- Holds the two leads of a robot motor where they enter its sheet-metal box. The box must lift off while the leads stay plugged in.
- Datum: the mounting face and the outer surface of the box wall, on the notch's centre line.
- The box wall is 2 mm thick, with an open notch 64 mm wide and 93 mm high from the mounting face.
- Two M6 threads in the mounting face, 15 mm outside the wall and 18 mm each side of the centre line.
- A split rubber grommet for a 44 mm hole grips the leads, 12 and 8 mm thick, centred 62 mm above the mounting face.
- Splashes strike the box; the motor inside is sealed by itself.
- Two per robot, 600 a year.

If the leads passed through the box itself, they would have to be unplugged each time. So the plate stays on the machine and the box's notch slides over it.

An angle of 3 mm DC01, laser-cut with one bend, is enough. The upright stands inside the box, 0.5 mm behind its wall. At 80 x 100 mm it laps the notch by 8 mm at each side and 7 mm at the top, which turns most splashes away without a seal.

The foot runs out through the notch to the two screws, where they can be reached with the box on. It is cut down to 60 mm wide, which leaves 2 mm at each side of the notch. The same cuts take the lower corners off the upright, up to 9 mm, so a slot 2 mm wide and 9 mm high stays open at each side of the foot. Some splash gets in there, and the motor's own sealing has to bear it. The grommet's 44 mm hole is centred 62 mm up.

The model, in FreeCAD:

```python
"""Gland plate. The origin lies on the brief's datum; x points out of the box, and y away from the mounting face."""

import math
import FreeCAD as App
import Part
from FreeCAD import Vector

X, Y, Z = Vector(1, 0, 0), Vector(0, 1, 0), Vector(0, 0, 1)
CLEAR = {3: 3.4, 4: 4.5, 5: 5.5, 6: 6.6, 8: 9, 10: 11, 12: 13.5, 16: 17.5}  # clearance holes

GROMMET_HOLE = 44
GLAND_SCREWS = [(15, 0, z) for z in (-18, 18)]  # x out of the box
SHEET, THICK_SHEET = 2, 3
GLAND, GLAND_SET_IN, GLAND_NOTCH = (80, 100), SHEET + 0.5, (64, 93)  # widths and heights; the plate laps the notch from inside
J1_GROMMET = Vector(-GLAND_SET_IN, 62, 0)
FOOT_END = 25

# Bent sheet: both arcs of the bend share one centre
radius = THICK_SHEET
outer = radius + THICK_SHEET
back, front = -GLAND_SET_IN - THICK_SHEET, -GLAND_SET_IN
bottom = -GLAND[0] / 2
centre = Vector(back + outer, outer, bottom)
diagonal = Vector(-math.sqrt(0.5), -math.sqrt(0.5), 0)

profile = Part.Wire([
    Part.LineSegment(Vector(back, GLAND[1], bottom), Vector(back, outer, bottom)).toShape(),
    Part.Arc(centre - X * outer, centre + diagonal * outer, centre - Y * outer).toShape(),
    Part.LineSegment(Vector(centre.x, 0, bottom), Vector(FOOT_END, 0, bottom)).toShape(),
    Part.LineSegment(Vector(FOOT_END, 0, bottom), Vector(FOOT_END, THICK_SHEET, bottom)).toShape(),
    Part.LineSegment(Vector(FOOT_END, THICK_SHEET, bottom), Vector(centre.x, THICK_SHEET, bottom)).toShape(),
    Part.Arc(centre - Y * radius, centre + diagonal * radius, centre - X * radius).toShape(),
    Part.LineSegment(Vector(front, outer, bottom), Vector(front, GLAND[1], bottom)).toShape(),
    Part.LineSegment(Vector(front, GLAND[1], bottom), Vector(back, GLAND[1], bottom)).toShape(),
])
plate = Part.Face(profile).extrude(Z * GLAND[0])

# Holes, drilled from 1 mm outside the sheet to 1 mm beyond it
tools = [Part.makeCylinder(CLEAR[6] / 2, THICK_SHEET + 2, Vector(*p) - Y, Y) for p in GLAND_SCREWS]
tools.append(Part.makeCylinder(GROMMET_HOLE / 2, THICK_SHEET + 2, J1_GROMMET + X, X * -1))

for z in (-GLAND[0] / 2 - 1, GLAND_NOTCH[0] / 2 - 2):  # its foot passes through the notch
    tools.append(Part.makeBox(40, 3 * THICK_SHEET + 1, (GLAND[0] - GLAND_NOTCH[0]) / 2 + 3, Vector(-10, -1, z)))

result = plate.cut(tools).removeSplitter()
Part.show(result)
```
